Eight posts hold up the deck of a laboratory machine above its welded base. Measure from the machined seat on the base, height 0. The deck's underside is at 153.

The seat has a hole of 12.1 diameter, 3 deep. The deck has one of 12.1, 2 deep, on the same axis. Both are there to locate the post. An M6 x 16 screw comes from below and reaches 9.8 past the post's lower end face; another comes from above and reaches 12.3 past the upper end face.

Electrical drawers slide past some posts, 22 from the axis on either side. Right under the deck, two sheet flanges end 14 from the axis: that of the lower front panel, before the four front posts, and that of the thermal cycler's cradle, beside one rear post. The worst load is 1,200 N straight down on one post, when the machine presses on a plate right above it. Occasional drips of reagent and disinfectant are possible. Make one design for all positions, 2,400 a year.

The post sets the deck's height and position, so its two shoulders and two spigots matter most. It is turned from 6061 bar and anodised against drips.

The shoulders stand 153 apart. Each end has a spigot of 12 diameter and 1.8 length, with 0.1 of play in its hole. Since the shallower hole is 2 deep, the shoulder always seats first. Both ends are alike, so the post cannot be fitted upside down.

A diameter of 25 leaves a shoulder about 6 wide round the spigot, which holds the post square once clamped, and clears the drawers by 9.5. The flanges under the deck are closer: they leave 1.5, so the post should not be made thicker. Load hardly counts: 1,200 N on the shoulder's 350 mm² is 3.4 MPa.

Each end is tapped M6 to a depth of 14, enough for the longer reach of 12.3, and drilled 3 deeper for the tap's lead. The thread leaves 3 mm of wall in the spigot. Small chamfers of 0.3 lead the spigots in.

CAD program (CadQuery, mm):

```python
"""Deck pillar."""

import cadquery as cq

UNDER = 40
SHEET = 2
TUBE_H = 60
BASE_Z = UNDER + SHEET
BASE_TOP = BASE_Z + TUBE_H
PAD_H = 3
PAD_TOP = BASE_TOP + PAD_H
DECK_Z = 270
DECK_T = 12
DECK_UNDER = DECK_Z - DECK_T
PILLAR_D = 25
PILLAR_THREAD = 14
PILLAR_SPIGOT = 12
LEG_SPIGOT = 1.8
METRIC = {2: (0.4, 2.4, 4.4, 3.8, 1.5), 2.5: (0.45, 2.9, 5.5, 4.5, 2), 3: (0.5, 3.4, 6.5, 5.5, 2.5), 4: (0.7, 4.5, 8, 7, 3), 5: (0.8, 5.5, 9.5, 8.5, 4),
          6: (1, 6.6, 11, 10, 5), 8: (1.25, 9, 14, 13, 6), 10: (1.5, 11, 18, 16, 8)}


def threaded(body, d, face, depth):
    """Blind tapped holes, drilled three pitches deeper than their thread."""
    pitch = METRIC[d][0]
    body = body.faces(face).workplane(origin=(0, 0, 0)).hole(d, depth)
    return body.faces(face).workplane(origin=(0, 0, 0)).hole(d - pitch, depth + 3 * pitch)


def turned(profile):
    """Revolves (radius, z) about Z."""
    return cq.Workplane("XZ").polyline(profile).close().revolve(360, (0, 0, 0), (0, 1, 0))


def spigot(d, outside):
    return [(d / 2 - 0.3, -LEG_SPIGOT), (d / 2, 0.3 - LEG_SPIGOT), (d / 2, 0), (outside / 2 - 0.3, 0), (outside / 2, 0.3)]


length, end = DECK_UNDER - PAD_TOP, [(0, -LEG_SPIGOT), *spigot(PILLAR_SPIGOT, PILLAR_D)]
p = turned(end + [(r, length - z) for r, z in end[::-1]])
p = threaded(p, 6, "<Z", PILLAR_THREAD)
p = threaded(p, 6, ">Z", PILLAR_THREAD)

result = p
```
